Design the upper shell of a pool cleaner that is lifted, full, by either of two handles with 70 N. Heights are from the pool floor, x and y from the centre: the shell closes on a 340 × 370 mm oval tray at z 53, is held by four 22 mm buckles hooking at (±106, ±136, 56), facing 43.6° off the y axis, and presses a 303 mm filter down at z 60.5. It carries a 154 mm round turret at z 117.5, whose cover plate is held at z 149 on a 55 mm radius (22°, 58°, 202°, 238°); handle feet at (±91, ±72), z 102; a sealed drive box at (±76, ±36), z 102.5; and a three-lens lamp unit at (±31, −147), z 68. Two 43 mm impellers turn at (25, −24) and (−25, 24), blades z 117 to 126, and air must escape as it sinks; 40,000 a year, in sun and chlorine.

The shell joins most of the cleaner, so position matters as much as strength. I mould it in UV-stabilised ABS, since the plain grade yellows and turns brittle in the sun, with a 3 mm wall (3.9 mm in the raised panel, 2.3 mm under its two recesses), open downward, so that the bosses for the box and lamps draw with the core.

Each impeller gets a throat moulded into the deck, 44.6 mm in bore. That leaves 0.8 mm at the blade tips, and a 45° mouth leads the water in. A low ring centres the turret, and four hollow towers take its screws from below, out of sight.

Flat pads under the handle feet take two screws a side. Each has 35 N to lift, but the grip lies 14.5 mm outboard of the screws and the foot pries on its inner edge, 11 mm inboard, so a screw holds 35 × 25.5 / 11, or about 80 N. With 7 mm of its thread in the handle's ABS, it bears several times that. Twelve thin ribs inside press the filter's rim on to its seal. Scoops in the skirt give the buckles a ledge, with a 1.3 mm bead for the hook to snap over.

Two 5 mm holes through the deck let water into the turret and air out.

The model, in build123d:

```python
"""Dome."""

import functools
import math
from build123d import *

WALL = 2.5
DRAFT = 1.0
RIB_DRAFT = 0.6
RIB = 1.5
ROOT_R = 0.75  # at the roots of ribs and bosses; an inside corner between two walls has half the wall
BOSS_D, PILOT_D, CLEAR_D, HEAD_ROOM_D = 6.6, 2.3, 3.3, 6.6  # for ISO 7049 tapping screws of 2.9
GATE_RELIEF, GATE_RELIEF_DEPTH = (7, 9), 0.6  # a pocket under a neighbour's gate
SIDES = (1, -1)
ENDS = (0, 180)  # what the nose has, the tail has too, turned about z
HALF_WIDTH, HALF_LENGTH, FLANK_CENTRE = 170, 185, 24  # an oval of four arcs
RIM_Z, SKIRT_Z, DECK_Z, SKIRT_LEAN = 53, 65.5, 117.5, 10
SKIRT_BLEND, BAND_BLEND = 3, 8  # the band's crest and the scoops' rims are left unblended
DECK_R, SEAT_R, CROWN = 77, 77.5, 2
DOME_WALL, BAND_WALL = 3, 3
PANEL_HALF, PANEL_END, PANEL_STEP, PANEL_BEVEL = 75.5, (60.5, 170), 1, 0.9
BAND_CENTRE, BAND_R, BAND_LEAN = 144, 278, 35  # the cone that gives the raised band its edge
WING_R, WING_Z, WING_CROWN = 129, 101, 0.5
TONGUE = [(51.5, 45), (49.8, 62), (46, 87), (40, 112), (34, 131), (24.5, 149), (12, 163.5), (0, 168.5)]
TONGUE_FLOOR = [(46, 45), (44.3, 62), (40.5, 87), (34.5, 111), (28.5, 128.5), (19.5, 145), (9.5, 156.5), (0, 160)]
TONGUE_DEPTH = 1.8
LAMP_SQUARE = (10, 7, 164)  # width, length, distance from the middle
LAMP_SLIVER = [(7.6, -159), (14.6, -153.3), (20.4, -145.2), (22.9, -147), (17.6, -156.6), (7.6, -166)]
SCOOP_U, SCOOP_R, SCOOP_LEAN, LEDGE_Z = -2, 15, 10, 56
BEAD_U, BEAD_W, BEAD_H = -5.8, 3.6, 1.3
SEAT_RING_R, THROAT_TOP_Z, THROAT_WALL, THROAT_BELL = 73.1, 127, 1.8, 1.5
VENT_R = 56
VENT_ANGLES = (40, 220)
VENT_D = 5
TOWER_R, TOWER_ANGLES, TOWER_D, TOWER_WALL = 55, (22, 58, 202, 238), 10.6, 1.7
KEEPERS, KEEPER_L, KEEPER_T = 12, 7, 1.2  # ribs that hold the filter's rim down on its seal
HANDLE_SCREW = (91, 72)
HANDLE_PAD_Z = 102
HANDLE_PAD_D = 10.2
HANDLE_DRAIN = (86.5, 79)
HANDLE_DRAIN_D = 3
ROOM_R = 66.8
DUCT_HALF = 14.4
PUMP = (25, -24)
CASING_Z = 149
IMPELLER_R = 21.5
TIP_GAP = 0.8
BOX_TOP_Z = 99.5
LID_T = 3
BOX_EAR = (76, 36)
LAMP_LEDGE_Z = 66
LAMP_SCREW = (31, -147)
FILTER_Z = 57.5
FILTER_R = 151.5
FILTER_T = 3
BUCKLE_ANGLE = 43.6
BUCKLE_W = 22
FLANK_R = HALF_WIDTH + FLANK_CENTRE
NOSE_CENTRE = (FLANK_CENTRE**2 - (FLANK_R - HALF_LENGTH) ** 2) / (2 * (FLANK_R - HALF_LENGTH))
LID_TOP_Z = BOX_TOP_Z + LID_T
THROAT_R, THROAT_LOW_Z = IMPELLER_R + TIP_GAP, DECK_Z - DOME_WALL + THROAT_BELL
PUMPS = [(s * PUMP[0], s * PUMP[1]) for s in SIDES]
BOX_EARS = [(s * BOX_EAR[0], t * BOX_EAR[1]) for s in SIDES for t in SIDES]
HANDLE_SCREWS = [(s * HANDLE_SCREW[0], t * HANDLE_SCREW[1]) for s in SIDES for t in SIDES]
LAMP_SCREWS = [(s * LAMP_SCREW[0], LAMP_SCREW[1]) for s in SIDES]
HANDLE_DRAINS = [(s * HANDLE_DRAIN[0], t * HANDLE_DRAIN[1]) for s in SIDES for t in SIDES]


def lean(height, angle):
    return height * math.tan(math.radians(angle))


def polar(r, angle, about=(0, 0)):
    return about[0] + r * math.cos(math.radians(angle)), about[1] + r * math.sin(math.radians(angle))


def outline(points):
    """A polygon; a third number rounds that corner."""
    with BuildSketch() as sketch:
        with BuildLine():
            Polyline(*[p[:2] for p in points], close=True)
        make_face()
        for x, y, r in (p for p in points if len(p) > 2):
            fillet(sketch.vertices().sort_by_distance((x, y, 0))[0], r)
    return sketch.face()


def oblong(w, h, r=0, grow=0, at=(0, 0)):
    with BuildSketch() as sketch:
        with Locations(at):
            RectangleRounded(w + 2 * grow, h + 2 * grow, r + grow) if r else Rectangle(w + 2 * grow, h + 2 * grow)
    return sketch.face()


def grown(face, amount):
    return Face(face.outer_wire().offset_2d(amount))


def prism(face, z0, z1, draft=DRAFT):
    """The outline at z0, narrowing toward z1 by the draft."""
    solid = Solid.extrude(Pos(0, 0, z0) * face, (0, 0, z1 - z0))
    walls = [f for f in solid.faces() if abs(f.normal_at().Z) < 0.01]
    return solid.draft(walls, Plane((0, 0, z0), z_dir=(0, 0, z1 - z0)), draft) if draft else solid


def post(at, d, z0, z1, draft=RIB_DRAFT):
    """A boss or core pin, d across at z0, narrowing toward z1 by the draft."""
    h, base = abs(z1 - z0), Plane((*at, z0), x_dir=(1, 0, 0), z_dir=(0, 0, z1 - z0))
    return Solid.make_cone(d / 2, d / 2 - lean(h, draft), h, base) if draft else Solid.make_cylinder(d / 2, h, base)


def pilot(at, z0, z1):
    return post(at, PILOT_D + 0.1, z0, z1, RIB_DRAFT)


def rib(a, b, z0, z1, t=RIB, draft=RIB_DRAFT):
    """A rib from a to b, t thick at its root z0."""
    middle, angle = ((a[0] + b[0]) / 2, (a[1] + b[1]) / 2), math.degrees(math.atan2(b[1] - a[1], b[0] - a[0]))
    return Pos(*middle) * Rot(0, 0, angle) * prism(oblong(math.dist(a, b), t), z0, z1, draft)


def collar(at, d, t, z0, z1, draft=RIB_DRAFT):
    return post(at, d + 2 * t, z0, z1, draft) - post(at, d, z0, z1, -draft)


def turned(section, at=(0, 0)):
    """A section (r, z) revolved about an upright axis."""
    return Pos(*at) * Solid.revolve(Plane.XZ * (section if isinstance(section, Face) else outline(section)), 360, Axis.Z)


def corners(part, way, least):
    """The edges at which two faces turn inward (way -1) or outward (1) by least degrees or more."""
    sides = {}
    for face in part.faces():
        for edge in face.edges():
            sides.setdefault(edge, []).append((face, edge))
    found = []
    for (face, edge), (other, _) in (pair for pair in sides.values() if len(pair) == 2):
        a, b = face.normal_at(edge @ 0.5), other.normal_at(edge @ 0.5)
        if a.get_angle(b) >= least and way * a.cross(b).dot(edge % 0.5) > 0:
            found.append(edge)
    return found


def inside_corners(part, least=45):
    return corners(part, -1, least)


def outside_corners(part, least=45):
    return corners(part, 1, least)


def between(edges, z0, z1):
    """Those whose middle lies between two heights."""
    return [e for e in edges if z0 - 0.01 < (e @ 0.5).Z < z1 + 0.01]


def lying(edges, z):
    return between(edges, z, z)


def rounded(shape, r, z0, z1, least=45):
    """The shape with its edges between two heights rounded. Cut from a piece, it leaves round inside corners."""
    solid = shape.solid()
    return solid.fillet(r, between(outside_corners(solid, least), z0, z1))


def both_ends(*shapes):
    return [Rot(0, 0, a) * s for a in ENDS for s in shapes]


def gate_reliefs(x, z):
    return both_ends(prism(oblong(*GATE_RELIEF, at=(x, 0)), z, z - GATE_RELIEF_DEPTH, 10))


TOWERS = [polar(TOWER_R, a) for a in TOWER_ANGLES]
VENTS = [polar(VENT_R, a) for a in VENT_ANGLES]
BUCKLES = [Pos(s * (FLANK_R * math.sin(math.radians(BUCKLE_ANGLE)) - FLANK_CENTRE), t * FLANK_R * math.cos(math.radians(BUCKLE_ANGLE)))
           * Rot(0, 0, t * (90 - s * BUCKLE_ANGLE)) for t in (-1, 1) for s in SIDES]  # x is u, outward from the rim; y is v, along it


def along_rim(face, v0, v1, draft=0):
    """An outline (u, z) drawn out along the rim."""
    return Plane.XZ * prism(face, -v0, -v1, draft)


def oval(inset=0):
    x, y = (FLANK_R - inset) * Vector(FLANK_CENTRE, NOSE_CENTRE).normalized().X - FLANK_CENTRE, (FLANK_R - inset) * Vector(FLANK_CENTRE, NOSE_CENTRE).normalized().Y
    with BuildSketch() as sketch:
        with BuildLine():
            for s in SIDES:
                ThreePointArc((s * x, -s * y), (s * (HALF_WIDTH - inset), 0), (s * x, s * y))
                ThreePointArc((s * x, s * y), (0, s * (HALF_LENGTH - inset)), (-s * x, s * y))
        make_face()
    return sketch.face()


def slope_z(r, r0, z0, r1, crown):
    t = (r - r0) / (r1 - r0)
    return z0 + (SKIRT_Z - z0) * t + 4 * crown * t * (1 - t)


def band_z(r):
    return slope_z(r, DECK_R, DECK_Z, HALF_LENGTH - lean(SKIRT_Z - RIM_Z, SKIRT_LEAN), CROWN)


def wing_z(r):
    return slope_z(r, WING_R, WING_Z, FLANK_R - lean(SKIRT_Z - RIM_Z, SKIRT_LEAN), WING_CROWN)


def mound(height, sink, x=0):
    """All that lies under a crowned slope, lowered by sink."""
    arc = [(r, height(r) - sink) for r in (60, 135, 210)]
    with BuildSketch() as sketch:
        with BuildLine():
            ThreePointArc(*arc)
            Polyline(arc[0], (0, arc[0][1]), (0, 30), (arc[2][0], 30), arc[2])
        make_face()
    return Pos(x, 0) * Rot(0, 0, 8 if x <= 0 else 188) * turned(sketch.face())


def under_band(depth=0):
    """All that lies depth under the band's shoulders, measured square to them."""
    return mound(band_z, PANEL_STEP + depth * 1.12)


def scoop(out):
    r, z, top = SCOOP_R + out, LEDGE_Z - (out > 0) * 6, 90
    return turned([(0, z), (r - lean(LEDGE_Z - z, SCOOP_LEAN), z, 3), (r + lean(top - LEDGE_Z, SCOOP_LEAN), top), (0, top)], (SCOOP_U, 0))


def panel():
    """The raised panel that runs from nose to tail, with a bevel along each edge."""
    sections = []
    for y in range(-192, 193, 12):
        x = PANEL_HALF - (PANEL_HALF - PANEL_END[0]) * (y / PANEL_END[1]) ** 2
        z = band_z(math.hypot(x, y)) - PANEL_STEP / 2
        half = [(x + PANEL_BEVEL, 40), (x + PANEL_BEVEL, z - PANEL_STEP), (x - PANEL_BEVEL, z + PANEL_STEP), (x - PANEL_BEVEL, 140)]
        sections.append(Wire.make_polygon([(a, y, b) for a, b in half + [(-a, b) for a, b in half[::-1]]]))
    return Solid.make_loft(sections)


def tongue():
    """The bevelled recess in the nose."""
    def loop(half, z):
        points = [Vector(x, -y, z(math.hypot(x, y))) for x, y in half + [(-x, y) for x, y in half[-2::-1]]]
        steps = [math.dist(a, b) for a, b in zip(TONGUE, TONGUE[1:])]
        steps += steps[::-1]
        return Wire([Edge.make_spline(points, parameters=[sum(steps[:k]) for k in range(len(points))]), Edge.make_line(points[-1], points[0])])

    funnel = Solid.make_loft([loop(TONGUE_FLOOR, lambda r: RIM_Z), loop(TONGUE_FLOOR, lambda r: band_z(r) - TONGUE_DEPTH - 0.2),
                              loop(TONGUE, lambda r: band_z(r) + 0.2), loop(TONGUE, lambda r: DECK_Z + 20)], ruled=True)
    return funnel - mound(band_z, TONGUE_DEPTH)


def band_edge(s, inset=0.0):
    """All that lies inside the sloping edge of the raised band on that side."""
    return post((-s * BAND_CENTRE, 0), 2 * (BAND_R - inset * 1.1 + lean(SKIRT_Z - 40, BAND_LEAN)), 40, DECK_Z + 10, BAND_LEAN)


def skirted(slope):
    """The skirt up to that slope, with the edge between them blended."""
    with BuildPart() as cap:
        add(prism(oval(), RIM_Z, DECK_Z, SKIRT_LEAN))
        add(slope, mode=Mode.INTERSECT)
        fillet([e for e in cap.edges() if RIM_Z + 1 < e.bounding_box().min.Z and e.bounding_box().max.Z < SKIRT_Z + 15], SKIRT_BLEND)
    return cap.part


def wing(s):
    """All that lies under the wing on that side, which is blended into the skirt."""
    r = FLANK_R - lean(SKIRT_Z - RIM_Z, SKIRT_LEAN)
    arc = [(60, wing_z(60)), (135, wing_z(135)), (r, SKIRT_Z)]
    with BuildSketch() as sketch:
        with BuildLine():
            ThreePointArc(*arc)
            Polyline(arc[0], (0, arc[0][1]), (0, 30), (r + lean(SKIRT_Z - 30, SKIRT_LEAN + 5), 30), arc[2])
        make_face()
        fillet(sketch.vertices().sort_by_distance((r, SKIRT_Z, 0))[0], SKIRT_BLEND + 1)
    return Pos(-s * FLANK_CENTRE, 0) * Rot(0, 0, 90 + s * 90) * turned(sketch.face())


@functools.cache
def dome_body():
    """The dome as one solid."""
    with BuildPart() as body:
        add(skirted(under_band()))
        for s in SIDES:
            add(wing(s) + band_edge(s), mode=Mode.INTERSECT)
        add(panel() & skirted(mound(band_z, 0)))
        add(both_ends(tongue()), mode=Mode.SUBTRACT)
        add(post((0, 0), 2 * SEAT_R, DECK_Z - 5, DECK_Z, DRAFT))
        add([place * scoop(0) for place in BUCKLES], mode=Mode.SUBTRACT)
        # where the band rises from the wings
        fillet([e for e in body.edges() if e.length > HALF_LENGTH and abs((e @ 0.5).Z - wing_z(abs((e @ 0.5).X) + FLANK_CENTRE)) < 0.5], BAND_BLEND)
    return body.part


@functools.cache
def dome_room(inset):
    """The room that lies inset under the dome's skin."""
    with BuildPart() as room:
        add(prism(oval(inset - lean(1, SKIRT_LEAN)), RIM_Z - 1, DECK_Z - inset, SKIRT_LEAN))
        add(under_band(inset * BAND_WALL / DOME_WALL), mode=Mode.INTERSECT)
        for s in SIDES:
            add(mound(wing_z, inset * 1.15, -s * FLANK_CENTRE) + band_edge(s, inset), mode=Mode.INTERSECT)
        add([place * scoop(inset) for place in BUCKLES], mode=Mode.SUBTRACT)
    return room.part


def lenses(grow=0.0):
    a, b, c, d, e, f = LAMP_SLIVER
    with BuildSketch() as sliver:
        with BuildLine():
            ThreePointArc(a, b, c)
            Line(c, d)
            ThreePointArc(d, e, f)
            Line(f, a)
        make_face()
        fillet(sliver.vertices(), 1)
    right = grown(sliver.face(), grow) if grow else sliver.face()
    w, h, y = LAMP_SQUARE
    places = [(oblong(w, h, 1.5, grow, (0, -y)), y), (right, math.hypot(*b))]
    square, right = (prism(face, band_z(r) - 12, band_z(r) + 8, RIB_DRAFT) for face, r in places)
    return [square, right, right.mirror(Plane.YZ)]


def dome_sockets():
    """The hollows of the towers and handle pads, which open downward."""
    return ([post(at, HEAD_ROOM_D, CASING_Z - TOWER_WALL, DECK_Z - 5, -DRAFT) for at in TOWERS]
            + [post(at, HEAD_ROOM_D, HANDLE_PAD_Z - WALL, HANDLE_PAD_Z - 14, -DRAFT) for at in HANDLE_SCREWS])


with BuildPart() as dome:
    add(dome_body())
    add([post(at, HANDLE_PAD_D, HANDLE_PAD_Z, HANDLE_PAD_Z - 8, -DRAFT) for at in HANDLE_SCREWS])
    hung = [post(at, BOSS_D, LID_TOP_Z, DECK_Z - 2, -RIB_DRAFT) for at in BOX_EARS]
    hung += [post(at, BOSS_D, LAMP_LEDGE_Z + 2, LAMP_LEDGE_Z + 20, -RIB_DRAFT) for at in LAMP_SCREWS]
    keeper = rib((FILTER_R + 0.5 - KEEPER_L, 0), (FILTER_R + 0.5, 0), FILTER_Z + FILTER_T, DECK_Z - 25, KEEPER_T, -RIB_DRAFT)
    hung += [Rot(0, 0, (k + 0.5) * 360 / KEEPERS) * keeper for k in range(KEEPERS)]
    room = rounded(dome_room(DOME_WALL), DOME_WALL / 2, RIM_Z, DECK_Z, 10)
    add(rounded(room - hung, ROOT_R, RIM_Z, DECK_Z), mode=Mode.SUBTRACT)
    # beads for the buckles' hooks
    bead = outline([(BEAD_U - BEAD_W / 2 - 0.7, LEDGE_Z), (BEAD_U - BEAD_W / 2, LEDGE_Z + BEAD_H, 0.5), (BEAD_U + BEAD_W / 2, LEDGE_Z + BEAD_H, 0.5), (BEAD_U + BEAD_W / 2 + 2, LEDGE_Z)])
    add([place * along_rim(bead, -BUCKLE_W / 2, BUCKLE_W / 2) for place in BUCKLES])
    # the deck: a ring that centres the turret, towers for its screws, a throat for each impeller
    add(collar((0, 0), 2 * (SEAT_RING_R - RIB), RIB, DECK_Z, DECK_Z + 1.5, 10) - prism(oblong(2 * DUCT_HALF + 8, 200), DECK_Z, DECK_Z + 2, 0))
    add([post(at, TOWER_D, CASING_Z, DECK_Z, -DRAFT) for at in TOWERS] + [post(at, 2 * (THROAT_R + THROAT_WALL), DECK_Z, THROAT_TOP_Z) for at in PUMPS])
    fillet([e for e in lying(inside_corners(dome.part), DECK_Z) if math.hypot((e @ 0.5).X, (e @ 0.5).Y) < ROOM_R], ROOT_R)
    add(dome_sockets() + lenses(0.15) + gate_reliefs(DECK_R - 0.3, DECK_Z), mode=Mode.SUBTRACT)
    for at in PUMPS:
        add([post(at, 2 * THROAT_R, THROAT_LOW_Z, THROAT_TOP_Z, -RIB_DRAFT), post(at, 2 * THROAT_R, THROAT_LOW_Z, DECK_Z - DOME_WALL, -45)], mode=Mode.SUBTRACT)
    add([post(at, VENT_D, DECK_Z - DOME_WALL, DECK_Z, 0) for at in VENTS], mode=Mode.SUBTRACT)
    add([post(at, HANDLE_DRAIN_D, HANDLE_PAD_Z - 12, HANDLE_PAD_Z, -RIB_DRAFT) for at in HANDLE_DRAINS], mode=Mode.SUBTRACT)
    add([post(at, CLEAR_D, HANDLE_PAD_Z - 4, CASING_Z, 0) for at in TOWERS + HANDLE_SCREWS], mode=Mode.SUBTRACT)
    add([pilot(at, z, band_z(math.hypot(*at)) - 3.2) for z, places in ((LID_TOP_Z, BOX_EARS), (LAMP_LEDGE_Z + 2, LAMP_SCREWS)) for at in places], mode=Mode.SUBTRACT)

result = dome.part
```
